- Carries the friction disc of a servo motor's holding brake: the disc must turn with the shaft yet slide freely along it by 0.2 mm.
- Datum: the shaft's shoulder in front of the hub, 34 mm across.
- Shaft seat 25.95 mm, bonded, with an 8 × 7 × 16 key sunk 4, its middle at 9. A retaining ring's groove starts at 18.2.
- Disc: 4.4 mm thick where it is driven, lying between 9.3 and 13.7; phenolic friction compound. Its toothed hole follows the hub's teeth with 0.2 mm of play at tips and roots and 0.1 on each flank, which makes it 38.4 across its tooth tips. It arrives from the rear, unseen, while the shaft is turned slowly.
- Brake plates round the hub, which do not turn, have 44 mm bores. The magnet body, bored 40, begins at 19.
- Torque 20 N m, at rest or slipping. 20,000 a year.

The disc is the weak partner, so the drive needs many flanks. Twenty teeth at 20 mm radius share 20 N m, or 1,000 N. With 1.8 mm of contact height on 4.4 mm of disc that is about 6 MPa if all bear, and still only 25 MPa if a quarter do.

Over the tips the hub is 42 across, which leaves 1 mm to the fixed plates. Under the tooth gaps about 2.4 mm of wall is left above the keyway. At the rear face, behind the key, the taper leaves 1.7 mm.

Pressing and sintering forms teeth and keyway in one stroke, where hobbing and broaching would be two more operations. The profile is straight along the axis, as the press wants. Only the bore is cut afterwards, to 26 for the bonded seat.

The hub is 18 long and fills the space between shoulder and ring. At the rear the teeth taper over 2.5 mm to lead the disc on blind. A taper of 1.5 mm is too short: it ends 39 across, and the disc's hole is 38.4 across its tooth tips. The disc then lands on flat tooth ends with nothing to centre it, and the flanks let it in only within about 0.1 mm of the axis. At 2.5 mm the taper ends 37 across, 0.7 mm inside the hole all round, and still stops 1.8 mm behind the disc.

CAD program (FreeCAD, mm):

```python
"""Brake hub."""

import FreeCAD as App
import Part
from FreeCAD import Vector
from math import asin, cos, degrees, radians, sin

HUB_L = 18
HUB_BORE = 26
HUB_KEY = (8, 7, 16, 4)
KEY_ANGLE = 270
SPLINES = 20
SPLINE_R = 20
SPLINE_DEPTH = 2
SPLINE_FLANK = 30
SPLINE_LEAD_IN = 2.5  # ends 37 across, inside the disc's tooth tips at 38.4


def polar(r, angle):
    return Vector(r * cos(radians(angle)), r * sin(radians(angle)), 0)


def spline():
    """The hub's teeth."""
    root, tip = SPLINE_R - SPLINE_DEPTH / 2, SPLINE_R + SPLINE_DEPTH / 2
    half = SPLINE_R * sin(radians(90 / SPLINES))
    # distance of the straight flank from the axis
    flank = half * cos(radians(SPLINE_FLANK)) + SPLINE_R * sin(radians(SPLINE_FLANK))
    # half angles of a tooth at its root and at its tip
    at_root, at_tip = [degrees(asin(flank / r)) - SPLINE_FLANK for r in (root, tip)]
    pitch = 360 / SPLINES
    edges = []
    for i in range(SPLINES):
        a = KEY_ANGLE + i * pitch
        p1, p2 = polar(root, a - at_root), polar(tip, a - at_tip)
        p3, p4 = polar(tip, a + at_tip), polar(root, a + at_root)
        p5 = polar(root, a + pitch - at_root)
        edges += [
            Part.LineSegment(p1, p2).toShape(),
            Part.Arc(p2, polar(tip, a), p3).toShape(),
            Part.LineSegment(p3, p4).toShape(),
            Part.Arc(p4, polar(root, a + pitch / 2), p5).toShape(),
        ]
    return Part.Face(Part.Wire(edges))


def hub_hole(bore):
    w, h, _, sunk = HUB_KEY
    keyway = Part.makeBox(HUB_BORE / 2 + h - sunk + 0.3, w + 0.1, HUB_L, Vector(0, -(w + 0.1) / 2, 0))
    keyway.rotate(Vector(0, 0, 0), Vector(0, 0, 1), KEY_ANGLE)
    return Part.makeCylinder(bore / 2, HUB_L).fuse(keyway).removeSplitter()


def hub_blank():
    """The hub before its bore and keyway; the teeth taper at the rear end."""
    tip, foot = SPLINE_R + SPLINE_DEPTH / 2, HUB_L - SPLINE_LEAD_IN
    points = [(tip - SPLINE_LEAD_IN, HUB_L), (tip, foot), (tip + 1, foot), (tip + 1, HUB_L)]
    section = Part.Face(Part.makePolygon([Vector(r, 0, z) for r, z in points + points[:1]]))
    lead_in = section.revolve(Vector(0, 0, 0), Vector(0, 0, 1), 360)
    return spline().extrude(Vector(0, 0, HUB_L)).cut(lead_in)


result = hub_blank().cut(hub_hole(HUB_BORE))
Part.show(result)
```
